This plate ties a knee actuator, a thigh strut and a thigh cuff together at the outside of the leg. Positions are (up, forward) from the knee axis, in mm; angles run from up toward the front.

- Actuator, outer face: 74 mm nose, 4 mm long; six M3 at radius 42.5, at 55, 110, 165, 195, 250 and 305 degrees.
- Strut, outer face: 25 mm wide, M5 at (60, 0) and (134, 0).
- Cuff, inner face: M4 at (76, 8), (118, 8), (76, 41) and (118, 41). It brings 340 N fore and aft, acting 67.5 mm inboard.
- Stop housing, inner face: 4 mm dowels at radius 44.5, at 38.5 and 121.5 degrees; M4 at 29 and 131 degrees.
- Cable clip, inner face: M3 at (10.2, 44.3).
- One part number should serve both legs, 100 a year. Every gram is worn.

All the interfaces lie on two parallel faces, so a flat plate does the job: 6 mm 7075, milled. With every hole right through, the same piece turned over fits the other leg.

A 100 mm disc carries the actuator, whose nose centres in the 74 mm bore. A 25 mm bar runs up to 142 mm under the strut. The cuff decides the rest. Its 340 N at 67.5 mm make 23 N m, which the two screw rows, 33 mm apart, turn into about 700 N each. The front row stands well ahead of the bar, so a wing 60 mm tall reaches forward to 47 mm.

A window of 26 × 47 mm takes about 20 g out of bar and wing. It leaves two strips 17 mm wide. At the bar's edge the front row bends them by 700 × 28.5 mm = 20 N m, just under 100 MPa.

The dowel holes are reamed 0.02 mm under size to grip their pins, and the stop's and clip's screw holes are tapped.

CAD program (build123d, mm):

```python
"""Knee plate."""

from math import cos, hypot, radians, sin
from build123d import *

KNEE_RANGE = 160
SIDES = (1, -1)  # the two ways from a middle
LEAD_IN = 0.3
LIGHT_PRESS = 0.02  # an m6 dowel in an H7 hole reamed this much under grips by 0.012 to 0.032
CLEARANCE = {2.5: 2.9, 3: 3.4, 4: 4.5, 5: 5.5}  # ISO 273, medium
ACTUATOR_D = 100
NOSE_D = 74
MOUNT_R, MOUNT_ANGLES = 42.5, (55, 110, 165, 195, 250, 305)  # six M3 on 85 mm, clear of the stop housing's feet
SPIRAL_R = 28.3
SPIRAL_START = 120
LEAD_CLIP_OUT = 31
LEAD_CLIP_REACH = 5
PLATE_THICK, PLATE_TOP, PLATE_BLEND = 6, 142, 12
WING_FRONT, WING_BLEND, WING_WINDOW = 47, 6.5, (26, 47)  # a wing runs forward under the lower cuff, and takes its bending
STRUT_WIDTH = 25
STRUT_CORNER = 5
LAP_SCREWS = (60, 134)
STOP_R = 44.5
STOP_PIN_ANGLE = 41.5
STOP_SCREW_ANGLE = 51
STOP_PIN_D = 4
STOP_MIDDLE = KNEE_RANGE / 2  # on the knee plate, from straight up toward the front
CUFF_Z = 97
CUFF_HEIGHT = 60
CUFF_SCREWS, WING_SCREWS = ([(y, z) for z in (-21, 21)] for y in (-8, -41))  # the front row stands where the cuff's own wall is thick


def polar(r, angle, centre=(0, 0)):
    return (centre[0] + r * cos(radians(angle)), centre[1] + r * sin(radians(angle)))


def around(r, angles):
    return [polar(r, a) for a in angles]


def discs(places, d, z):
    """Circles of one size at a height, to be extruded as holes or bosses."""
    with BuildSketch(Plane.XY.offset(z)) as sketch:
        with Locations(*places):
            Circle(d / 2)
    return sketch.sketch


def corners_between(sketch, r0, r1):
    return [v for v in sketch.vertices() if r0 <= hypot(v.X, v.Y) <= r1]


CUFF_HOLES, WING_HOLES = ([(CUFF_Z + z, -y) for y, z in screws] for screws in (CUFF_SCREWS, WING_SCREWS))  # y points forward
STOP_PINS, STOP_SCREWS = (around(STOP_R, (STOP_MIDDLE + way * angle for way in SIDES)) for angle in (STOP_PIN_ANGLE, STOP_SCREW_ANGLE))
LEAD_CLIP_AT = polar(LEAD_CLIP_OUT, SPIRAL_START - 90, polar(SPIRAL_R, SPIRAL_START))
LEAD_CLIP_SCREW = polar(LEAD_CLIP_REACH, SPIRAL_START, LEAD_CLIP_AT)


def on_centre(heights):
    return [(z, 0) for z in heights]


def knee_plate_outline():
    with BuildSketch() as outline:
        Circle(ACTUATOR_D / 2)
        RectangleRounded(PLATE_TOP, STRUT_WIDTH, STRUT_CORNER, align=(Align.MIN, Align.CENTER))
        with Locations((CUFF_Z, 0)):
            RectangleRounded(CUFF_HEIGHT, WING_FRONT, STRUT_CORNER, align=(Align.CENTER, Align.MIN))
        fillet([v for v in corners_between(outline, 0, ACTUATOR_D / 2 + 0.01) if v.X > 0], PLATE_BLEND)
        fillet([outline.vertices().sort_by_distance((CUFF_Z + way * CUFF_HEIGHT / 2, STRUT_WIDTH / 2))[0] for way in SIDES], WING_BLEND)
    return outline.sketch


def wing_window():
    with BuildSketch() as window:
        with Locations((CUFF_Z, (WING_FRONT - STRUT_WIDTH / 2) / 2)):
            RectangleRounded(*WING_WINDOW, WING_BLEND)
    return window.sketch


with BuildPart() as plate:
    extrude(knee_plate_outline(), PLATE_THICK)
    for places, d in (([(0, 0)], NOSE_D), (around(MOUNT_R, MOUNT_ANGLES), CLEARANCE[3]), (STOP_PINS, STOP_PIN_D - LIGHT_PRESS),
                      (STOP_SCREWS, 4), ([LEAD_CLIP_SCREW], 3), (on_centre(LAP_SCREWS), CLEARANCE[5]), (CUFF_HOLES + WING_HOLES, CLEARANCE[4])):
        extrude(discs(places, d, 0), PLATE_THICK, mode=Mode.SUBTRACT)
    extrude(wing_window(), PLATE_THICK, mode=Mode.SUBTRACT)
    chamfer(plate.edges().filter_by(GeomType.CIRCLE).filter_by(lambda e: abs(e.radius - NOSE_D / 2) < 0.01), LEAD_IN)

result = plate.part
```
